A rotary handle works a breaker's toggle through a pinion. The part wanted here turns the pinion's rotation into the toggle's stroke. Zero is the middle of the toggle's stroke, x along it.

- Toggle: a round knob 12 across and 12 wide. It stands at x = -11 when on, at +11 when off and at +15.9 for reset.
- Pinion: module 1, 28 teeth, 20 degrees, 6 thick. Its axis is at x = -53, 26 above the stroke's line. It turns 90 degrees from on to off, and 110 to reset. At on, one of its teeth points straight down at the stroke's line.
- Guide: a channel 26.5 wide and 6.3 high, centred on the stroke's line. Its ends, at x = -91.2 and +32, must stop the part at on and at reset. It is moulded: these are the sizes at its open side, and 1 degree of draft brings each wall and end in by 0.11 at the roof.
- Torque at the pinion: up to 3 N m, so 3,000/14 = 214 N along the stroke.
- Dry indoor use, worked by hand.
- Output: 4,000 a year.

The stroke and the pinion's size agree: a quarter turn at a pitch radius of 14 gives 14 x π/2 = 22 of travel, and 110 degrees gives 26.9. A straight rack with a window for the knob therefore does the whole job in one piece.

It is a 96 x 26 x 6 bar, laser-cut from S355 plate and then toothed. The length is the channel less the travel, with 0.16 of play at each end. The width leaves 0.25 on each side. At the channel's roof the draft takes 0.11 of each, which still leaves 0.05 at the ends and 0.14 at the sides. The window is 12.4 along the stroke, so the knob has little lost motion, and 16 across it.

Fifteen tooth gaps lie in one edge. The travel uses 26.9/3.14 = 8.6 of them, and the rest keep neighbouring teeth in mesh at both ends. They stop well short of the window, whose side strips stay 5 wide.

If one tooth took all 214 N at its tip, its root would see 214 x 2.25/5.9 = 82 MPa.

The model, in FreeCAD:

```python
"""Rack."""

import math
import FreeCAD as App
import Part
from FreeCAD import Vector

SHAFT_X = 227
OFF = 90  # of the handle from on
BREAKER_X = 280
PRESSURE_ANGLE, BACKLASH = 20, 0.06
RACK_THICK = 6
PINION_AT = (SHAFT_X - BREAKER_X, 26)

module = 1
teeth = 28
rack_span = (-80, 16)
rack_wide = 26  # round the toggle
rack_window = (12.4, 16)
rack_teeth = range(-11, 4)  # counted from the one under the pinion at on

pitch_radius = module * teeth / 2
line = PINION_AT[1] - pitch_radius
travel = pitch_radius * math.radians(OFF)  # of the rack, from on to off
gaps = [PINION_AT[0] + travel / 2 + k * math.pi * module for k in rack_teeth]


def rounded_block(left, right, wide, radius):
    """A block as thick as the rack, centred across it, with its upright edges rounded."""
    block = Part.makeBox(right - left, wide, RACK_THICK, Vector(left, -wide / 2, 0))
    return block.makeFillet(radius, [e for e in block.Edges if e.BoundBox.ZLength > RACK_THICK / 2])


def rack_blank():
    """A frame round the toggle, and a tail for the teeth."""
    wide, high = rack_window
    blank = rounded_block(*rack_span, rack_wide, 1)
    return blank.cut(rounded_block(-wide / 2, wide / 2, high, 1.5))


half_gap, slope = (math.pi * module / 2 + BACKLASH) / 2, math.tan(math.radians(PRESSURE_ANGLE))
tip, root = line + module, line - 1.25 * module
mouth, floor = half_gap + module * slope, half_gap - 1.25 * module * slope

corners = [(-floor, root), (floor, root), (mouth, tip), (-mouth, tip), (-floor, root)]
gap = Part.Face(Part.makePolygon([Vector(x, y, 0) for x, y in corners])).extrude(Vector(0, 0, RACK_THICK))
rack = rack_blank().cut([gap.translated(Vector(x, 0, 0)) for x in gaps])

result = rack
Part.show(result)
```
